- Turned by hand to focus a small laser; carries the lens.
- Datum: the head's rear edge at mid-setting; forward is plus. It needs 0.5 mm of travel back and 1 mm forward, sealed throughout.
- Diode holder inside: land 20.1 mm across up to 4.3 mm, with a 1 mm O-ring in an 18.7 mm groove from 2.1 to 3.4 mm (20 % squeeze); then thread M18 × 0.5 from 5.6 to 11.3 mm.
- Focus spring: 11 mm outside, seated at -2.7 mm; gives the wanted 11 N at 15 mm long.
- Lens carrier: goes in from the front, thread M9 × 0.5 over 6 mm, flange 11.5 mm. Its rear end must lie at 3.25 mm, 15 mm behind the flange's seat.
- Room: up to 79 mm long, 32 mm across.
- Dust, damp cloth; 20,000 a year.

Two neighbours fix the wall that carries the lens. The spring wants its seat at -2.7 + 15, so the rear face is at 12.25 mm; the carrier wants its flange at 3.25 + 15 = 18.25 mm. Between them is a 6 mm bulkhead tapped M9 × 0.5. Its rear face also clears the holder when the head is fully in.

The rear bore is a 20.3 mm sleeve, 5.3 mm deep, which leaves the O-ring 0.8 mm. The ring stays on the plain bore for about 2 mm of outward travel. The M18 × 0.5 thread follows, with a relief at its end.

I turn it from 6061-T6 and anodise it. Both threads, the seal bore and the outside are cut in one chucking, so the lens runs true to the holder.

The outside flares from 22 to 27 mm. A 22 mm hood runs forward to an overall 58.5 mm, and a diamond-knurled band, 27.8 mm across, gives the fingers a grip near the front. The band is knurled while the bar is solid.

The part in CadQuery (millimetres):

```python
"""Head."""

from math import cos, pi, sin
import cadquery as cq

BODY_D = 22
KNURL_PITCH, KNURL_DEPTH = 1.5, 0.25
HEAD_L, HEAD_D, CONE_L, GRIP_D, GRIP_L = 58.5, 27, 27.5, 27.8, 15
HEAD_KNURL = HEAD_L - GRIP_L + 0.4, HEAD_L - 1
FOCUS_THREAD = (18, 0.5)
LENS_THREAD = (9, 0.5)
GLAND_W = 1.3
SLEEVE_D = 20.3
HEAD_SLEEVE, BULKHEAD_Z, BULKHEAD_T, HOOD_D = 5.3, 12.25, 6, 22


def turned(outline):
    """A solid of revolution about z, from (diameter, z) corners."""
    return (
        cq.Workplane("XZ")
        .polyline([(d / 2, z) for d, z in outline])
        .close()
        .revolve(360, (0, 0, 0), (0, 1, 0))
    )


def knurl(d, z0, z1):
    """What a diamond knurl takes out of a round band: it leaves rows of pyramids, each row half a tooth on from the last."""
    teeth, rows = round(pi * d / KNURL_PITCH), round(2 * (z1 - z0) / KNURL_PITCH)

    def spot(k, row):
        r = d / 2 - KNURL_DEPTH * ((k + row) % 2 or row in (0, rows))
        return cq.Vector(r * cos(pi * k / teeth), r * sin(pi * k / teeth), z0 + (z1 - z0) * row / rows)

    facets = [[spot(k, row) for k in range(2 * teeth)] for row in (0, rows)]
    for row in range(rows):
        for k in range(2 * teeth):
            a, b = (k, k + 1) if (k + row) % 2 else (k + 1, k)
            facets += [[spot(a, row), spot(b, row + 1), tip] for tip in (spot(b, row), spot(a, row + 1))]
    faces = [cq.Face.makeFromWires(cq.Wire.makePolygon(corners, close=True)) for corners in facets]
    core = cq.Solid.makeSolid(cq.Shell.makeShell(faces))
    return turned([(0, z0), (d + 1, z0), (d + 1, z1), (0, z1)]).cut(cq.Workplane(obj=core))


HEAD_OUT = [(BODY_D - 0.4, 0), (BODY_D, 0.2), (HEAD_D, CONE_L), (HEAD_D, HEAD_L - GRIP_L), (GRIP_D, HEAD_KNURL[0]),
            (GRIP_D, HEAD_KNURL[1]), (GRIP_D - 2, HEAD_L)]
HEAD_IN = [(SLEEVE_D + 0.4, 0), (SLEEVE_D, 0.5), (SLEEVE_D, HEAD_SLEEVE), (FOCUS_THREAD[0], HEAD_SLEEVE), (FOCUS_THREAD[0], BULKHEAD_Z),
           (LENS_THREAD[0], BULKHEAD_Z), (LENS_THREAD[0], BULKHEAD_Z + BULKHEAD_T), (HOOD_D, BULKHEAD_Z + BULKHEAD_T),
           (HOOD_D, HEAD_L - 1), (HOOD_D + 2, HEAD_L)]
HEAD_RELIEF = FOCUS_THREAD[0] + 0.2

relief = cq.Workplane("XY", origin=(0, 0, BULKHEAD_Z)).circle(HEAD_RELIEF / 2).extrude(-GLAND_W)
head = turned(HEAD_OUT + HEAD_IN[::-1]).cut(relief).cut(knurl(GRIP_D, *HEAD_KNURL))

result = head
```
